- Carries drive torque from a gearbox down to a bevel gear in a floor robot's swivelling wheel turret.
- Heights from the bottom of the lower gear's blind bore:
  - lower gear, pressed on from below, last, after this end of the shaft has passed through the gearbox floor's and the turret's bearings: 0 to 5.3
  - turret bearing, bore 3.12: 5.5 to 11.5
  - gearbox floor bearing, bore 3.12: 24.2 to 25.8
  - upper gear, pressed on from above: 26.9 to 33.2
  - gearbox cover bearing, bore 3.12: 33.4 to 36.9
- Both gears are plastic, bored 2.92. The upper one must stop at its height without a gauge.
- When the robot is lifted, the shaft holds up the turret by resting on the gearbox floor.
- Torque 59 mN m running, 177 stalled; 78 rpm, greased.
- 100,000 a year.

Three bearings of 3.12 and two gears bored 2.92 call for a 3 mm shaft. At stall the shear stress is 16 × 177 / (π × 3³) = 33 MPa, which soft cold-heading steel carries easily.

The one feature that matters is a collar, 4.8 across and 0.9 thick, from 26.0 to 26.9. The upper gear is pressed down on it and so stops at the right height. Its underside runs 0.2 above the gearbox floor and rests there when the robot is lifted. Upsetting the collar from wire wastes no metal, whereas turning would cut the whole length down from 4.8.

The shaft is 36 long, so it reaches 2.6 into the cover's bearing and stays below its top. Both ends have 0.3 chamfers to start the gears. The gear seats are knurled after heading and drawn plain. The knurls are straight and 3.1 across. The lower one must be no larger, since it passes through two bearings of 3.12 before its gear goes on.

The part in build123d (millimetres):

```python
"""Upright shaft."""

from build123d import *

THIN = 1.6
PLAY = 0.2
BUSH_Z = 45.5
AXLE_D = 3
COLLAR_D = 4.8
COLLAR_H = 0.9
UPRIGHT_Z = 21.5
UPRIGHT_L = 36
OUTPUT_FOOT = BUSH_Z + THIN + 2 * PLAY + COLLAR_H


def outline(*corners):
    """A polygon; a third number rounds that corner."""
    if sum(a[0] * b[1] - b[0] * a[1] for a, b in zip(corners, corners[1:] + corners[:1])) < 0:
        corners = corners[::-1]
    with BuildSketch() as plan:
        Polygon(*[c[:2] for c in corners], align=None)
        for x, y, radius in (c for c in corners if len(c) > 2):
            fillet(plan.vertices().sort_by_distance((x, y, 0))[0], radius)
    return plan.sketch


def turned(*profile):
    """A profile of (radius, height) revolved about z."""
    with BuildPart() as solid:
        revolve(Plane.XZ * outline(*profile), Axis.Z)
    return solid.part


def shaft_profile(d, length, steps=()):
    """Chamfered at both ends; steps are the (radius, height) of a collar or seat between them."""
    end = d / 10
    return [(0, 0), (d / 2 - end, 0), (d / 2, end), *steps, (d / 2, length - end), (d / 2 - end, length), (0, length)]


def collar(d, across, low, high):
    return [(d / 2, low), (across / 2, low), (across / 2, high), (d / 2, high)]


def upright_profile():
    return shaft_profile(AXLE_D, UPRIGHT_L, collar(AXLE_D, COLLAR_D, OUTPUT_FOOT - COLLAR_H - UPRIGHT_Z, OUTPUT_FOOT - UPRIGHT_Z))


result = turned(*upright_profile())
```
